A spring roller winds a cover film at each end of a warm water bath. Your part holds one end of its axle and must keep the axle from turning. It mounts on a flat bracket under an M5 screw that is already there; that screw's axis on the bracket face is the datum. The bracket ends 9 mm inboard of it. The roller's axis is 10 mm off the face, level with the screw. Going inboard, the roller's end is at 21 mm. The axle's round part, 6 mm across, ends at 19.5 mm; from there outward it is a 4 mm square. On some ends a 15 mm thumb wheel sits on the square between 11.5 and 16.5 mm; it can be set up to 0.5 mm further out. Allow a 50 N tug on the film, shared by two ends. Steam and splashes are constant. We use 480 a year.

An L in 2 mm sheet does this: a foot under the screw and an upright with a square hole. The thumb wheel sets the thickness. Its rim comes within 2.5 mm of the bracket face, so a 2 mm foot passes with 0.5 mm to spare on its flat. The bend's inside radius would touch the wheel's inner edge, so the wheel is set 0.5 mm further out. It then clears the bend even when the film draws the axle 0.15 mm down in its hole. The axle can still slide 0.5 mm endways and bring the two together, but neither turns, so the touch does no harm.

The upright stands from 17 to 19 mm inboard. That leaves 2 mm to the roller and 1 mm to the wheel. A 4.3 mm square hole, 10 mm above the seat, takes the axle and holds it against the spring's torque.

The foot overhangs the bracket by 9 mm to the upright's middle. A 25 N share gives 225 N mm on a section 22 × 2 mm, about 15 MPa. Type 304 stainless needs no coat in steam, and a coat would wear in the square hole. The ear is laser-cut, bent once with a 2 mm inside radius, and tumbled to take off the sharp edges.

The model, in FreeCAD:

```python
"""Roller ear."""

import math

import FreeCAD as App
import Part
from FreeCAD import Vector

CLEAR = {3: 3.4, 4: 4.5, 5: 5.5}
BAR = 18
FRAME_X = 284
POST_X = FRAME_X - BAR / 2
ROLLER_OUT = 10
EAR_X = 256
EAR_T = 2
AXLE_SQUARE = 4


def strip(x, top, end, t, r, y):
    """The section of a bent sheet: an upright leg at x and a flat leg to end, r is the inside radius."""
    outer = r + t
    middle = Vector(x + outer, y, outer)
    diagonal = Vector(-math.sqrt(0.5), 0, -math.sqrt(0.5))
    a = Vector(x, y, top)
    b = Vector(x, y, outer)
    c = Vector(x + outer, y, 0)
    d = Vector(end, y, 0)
    e = Vector(end, y, t)
    f = Vector(x + outer, y, t)
    g = Vector(x + t, y, outer)
    h = Vector(x + t, y, top)
    edges = [
        Part.LineSegment(a, b).toShape(),
        Part.Arc(b, middle + diagonal * outer, c).toShape(),
        Part.LineSegment(c, d).toShape(),
        Part.LineSegment(d, e).toShape(),
        Part.LineSegment(e, f).toShape(),
        Part.Arc(f, middle + diagonal * r, g).toShape(),
        Part.LineSegment(g, h).toShape(),
        Part.LineSegment(h, a).toShape(),
    ]
    return Part.Face(Part.Wire(edges))


x = EAR_X - POST_X
ear = strip(x, ROLLER_OUT + 6, BAR / 2, EAR_T, EAR_T, -11).extrude(Vector(0, 22, 0))

hole = Part.makeCylinder(CLEAR[5] / 2, EAR_T + 2, Vector(0, 0, -1))
side = AXLE_SQUARE + 0.3
window = Part.makeBox(EAR_T + 2, side, side, Vector(x - 1, -side / 2, ROLLER_OUT - side / 2))
ear = ear.cut(hole).cut(window)

result = ear
Part.show(result)
```
